This housing covers an optical rain detector on top of a stalk, 1.2 m above ground. Drops are seen on the outer face of its window.

Heights are from the top of the base's 43 mm flange, on which the can stands.

- The base has a step of 39.9 mm diameter up to 8 mm, then a 38.9 mm spigot up to 17 mm.
- An O-ring, 1.5 mm thick, sits in a groove round the spigot at 13.5 mm. The groove is 36.7 mm in diameter and 2.1 mm wide, so the ring measures 39.7 mm outside before the can squeezes it. It must not be cut during fitting.
- One M3 screw enters the base from the side at 4.5 mm.
- The window is a disc, 36 mm across and 2 mm thick, bedded in silicone. Water and snow must run off it.
- The detector, 28 mm across and 18 mm long with its plug, hangs from the window's inner face.
- -20 to 50 °C, IP65.
- 100 a year, without moulds.

An O-ring needs a round, smooth bore, so the can is turned from 6061-T6 bar, 44 mm outside. That is 1 mm more than the base's flange, and rain drips past the joint.

The bore is 39 mm where the O-ring seals. Below 8 mm it opens to 40 mm, with a taper between. The ring therefore passes the screw's 3.4 mm hole without touching its edge, and the taper then squeezes it gently.

The top is milled at 15°, so that water leaves the window. The can is 64 mm tall on its high side and 52 mm on its low side. The bore stops at 48 mm, which leaves a roof thick enough for the window's seat.

That seat is 36.3 mm across and 2 mm deep, so the window lies flush and no rim holds water. A 30 mm aperture under it passes the 28 mm detector and leaves a 3 mm ledge for the silicone.

CAD program (FreeCAD, mm):

```python
"""Optical can. Its top slopes, so that water and snow run off the window."""

import math
import FreeCAD as App
import Part
from FreeCAD import Vector

CLEAR = {2: 2.4, 3: 3.4, 4: 4.5, 5: 5.5, 6: 6.6, 8: 9, 10: 11}
LEAD_IN = 0.5
CAN_D, CAN_HEIGHT = 44, 64
CAN_BORE, CAN_ROOF, CAN_SLOPE, WINDOW_D, WINDOW, APERTURE = 39, 48, 15, 36, 2, 30
CAN_TOP = App.Placement(Vector(0, 0, CAN_HEIGHT - CAN_D / 2 * math.tan(math.radians(CAN_SLOPE))),
                        App.Rotation(Vector(1, 0, 0), CAN_SLOPE))
BASE_STEP = 8
BASE_SCREW_Z = 4.5
CAN_RELIEF = 40
WINDOW_SEAT = WINDOW_D + 0.3


def half_section(*points):
    """The section of a round piece, from (radius, z) points."""
    corners = [Vector(x, 0, z) for x, z in points]
    return Part.Face(Part.makePolygon(corners + corners[:1]))


r, bore, relief = CAN_D / 2, CAN_BORE / 2, CAN_RELIEF / 2
can = half_section((relief + LEAD_IN, 0), (r, 0), (r, CAN_HEIGHT + 1), (0, CAN_HEIGHT + 1), (0, CAN_ROOF), (bore, CAN_ROOF),
                   (bore, BASE_STEP + 2), (relief, BASE_STEP), (relief, LEAD_IN)).revolve(Vector(0, 0, 0), Vector(0, 0, 1), 360)

above = Part.makeBox(2 * CAN_D, 2 * CAN_D, CAN_D, Vector(-CAN_D, -CAN_D, 0))
can = can.cut(above.transformed(CAN_TOP.toMatrix()))

depth = CAN_HEIGHT - CAN_ROOF
aperture = Part.makeCylinder(APERTURE / 2, depth + 1, Vector(0, 0, -depth))
seat = Part.makeCylinder(WINDOW_SEAT / 2, WINDOW + 1, Vector(0, 0, -WINDOW))
for hole in (aperture, seat):
    can = can.cut(hole.transformed(CAN_TOP.toMatrix()))

screw = Part.makeCylinder(CLEAR[3] / 2, r - bore + 2, Vector(0, r + 1, BASE_SCREW_Z), Vector(0, -1, 0))
can = can.cut(screw)

result = can
Part.show(result)
```
